- Front and roof of a robot's shoulder housing; 150 a year. It comes off for service and also carries two docking fittings.
- Datum: swing axis, top of the swing bearing; x right, y back, z up.
- Housing skin: front y -56, rear y 56, right x 61, roof z 145. The part left of x -36 hangs to z -205; the rest ends at z 0.
- Rounded corner pieces fill the left end beyond x -116, above z 88 and below z -147. An end panel's inner face is at x -159.
- Fixing points on the front (x, z): (42, 39), (-72, 39), (-28, 7), (50, 7), (-108, -155), (-62, -196), (-45, -30). On the roof (x, y): (-108, ±42).
- Docking fittings screw on from inside at (-85, 103), (-85, 55), (3, 92), (3, 60). Sensor leads pass at (-65, 105.5) and (3, 76).
- Only hand knocks; indoors, seen by guests.

Front and roof are one sheet with a single fold. There is no seam along the housing's most visible edge, and the fold stiffens the front panel. The roof runs back 112 mm to the rear skin.

The material is 2 mm aluminium, laser-cut, folded on a 2 mm radius and powder-coated black. Nothing but knocks loads it, and it rides on a turning joint, so light sheet is right.

The front's outline steps round its neighbours. It is cut back to x -116 where the rounded corner pieces begin, and its lower part stops at x -36, beside the column. This keeps every curve out of the sheet, so one straight bend is enough.

The left edge stops at x -158.7, 0.3 mm short of the end panel. Cut to x -159 it would stand hard against the panel, and two coats of powder of about 0.08 mm each would make it some 0.16 mm too long. The other 0.14 mm is for the cutting tolerance.

All screw holes are 3.4 mm, which suits both M3 and the tapping screws in the plastic corners. Two 7 mm holes pass the sensor leads. The docking fittings are screwed on before the cover goes up, since their screws enter from behind.

CAD program (CadQuery, mm):

```python
"""Front cover."""

import math
import cadquery as cq

CLEAR = 3.4  # clearance hole of an M3 screw

SHEET_T, SHEET_R = 2, 2
DECK_LOW, DECK_T = 33, 12
CASE_LEFT, CASE_RIGHT, CASE_Y, CASE_TOP, CASE_LOW = -161, 61, 56, 145, -205
CASE_STEP, CASE_R = -36, 45  # the hanging part ends at the column; its two outer corners are round
CAP_X, CAP_Z, TUB_Z = CASE_LEFT + CASE_R, 88, -147  # seams of the corner pieces
CASE_IN = CASE_Y - SHEET_T

# Screw places at points (x, z) of the front cover
COVER_SCREWS = [(42, DECK_LOW + DECK_T / 2), (-72, DECK_LOW + DECK_T / 2)]
COLLAR_SCREWS = [(-28, 7), (50, 7)]
TUB_SCREWS = [(CAP_X + 8, TUB_Z - 8), (CASE_STEP - 26, CASE_LOW + 9), (CASE_STEP - 9, -30)]
TOP_SCREWS = [(CAP_X + 8, y) for y in (-42, 42)]
HOOK_X = -85
HOOK_W = 15
HOOK_TOP = 113
BLOCK_X = 3
BLOCK_Z = 76
DOCK_SCREWS = [(HOOK_X, HOOK_TOP - 10), (HOOK_X, 55), (BLOCK_X, BLOCK_Z + 16), (BLOCK_X, BLOCK_Z - 16)]
HOOK_SENSOR = (-65, HOOK_TOP - HOOK_W / 2)
DOCK_SENSORS = [HOOK_SENSOR, (BLOCK_X, BLOCK_Z)]

BEND_ZONE = SHEET_T + SHEET_R

# The L-shaped plate of the front
left = CASE_LEFT + SHEET_T + 0.3  # room for the powder on this edge and on the end panel
top = CASE_TOP - BEND_ZONE
corners = [(left, TUB_Z), (CAP_X, TUB_Z), (CAP_X, CASE_LOW), (CASE_STEP, CASE_LOW), (CASE_STEP, 0), (CASE_RIGHT, 0), (CASE_RIGHT, top), (CAP_X, top), (CAP_X, CAP_Z), (left, CAP_Z)]
plate = (
    cq.Workplane("XZ", origin=(0, -CASE_IN, 0))
    .polyline(corners)
    .close()
    .extrude(SHEET_T)
    .pushPoints(COVER_SCREWS + COLLAR_SCREWS + TUB_SCREWS + DOCK_SCREWS)
    .circle(CLEAR / 2)
    .cutBlind(SHEET_T)
    .pushPoints(DOCK_SENSORS)
    .circle(7 / 2)
    .cutBlind(SHEET_T)
)

# A bend and its straight leg
bend_y = -CASE_IN + SHEET_R
inner = SHEET_R * math.sqrt(0.5)
outer = (SHEET_R + SHEET_T) * math.sqrt(0.5)
flange = (
    cq.Workplane("YZ", origin=(CAP_X, 0, 0))
    .moveTo(-CASE_IN, top)
    .threePointArc((bend_y - inner, top + inner), (bend_y, top + SHEET_R))
    .lineTo(CASE_Y, top + SHEET_R)
    .lineTo(CASE_Y, CASE_TOP)
    .lineTo(bend_y, CASE_TOP)
    .threePointArc((bend_y - outer, top + outer), (-CASE_Y, top))
    .close()
    .extrude(CASE_RIGHT - CAP_X)
    .faces(">Z")
    .workplane(origin=(0, 0, CASE_TOP))
    .pushPoints(TOP_SCREWS)
    .hole(CLEAR, SHEET_T)
)

result = plate.union(flange)
```
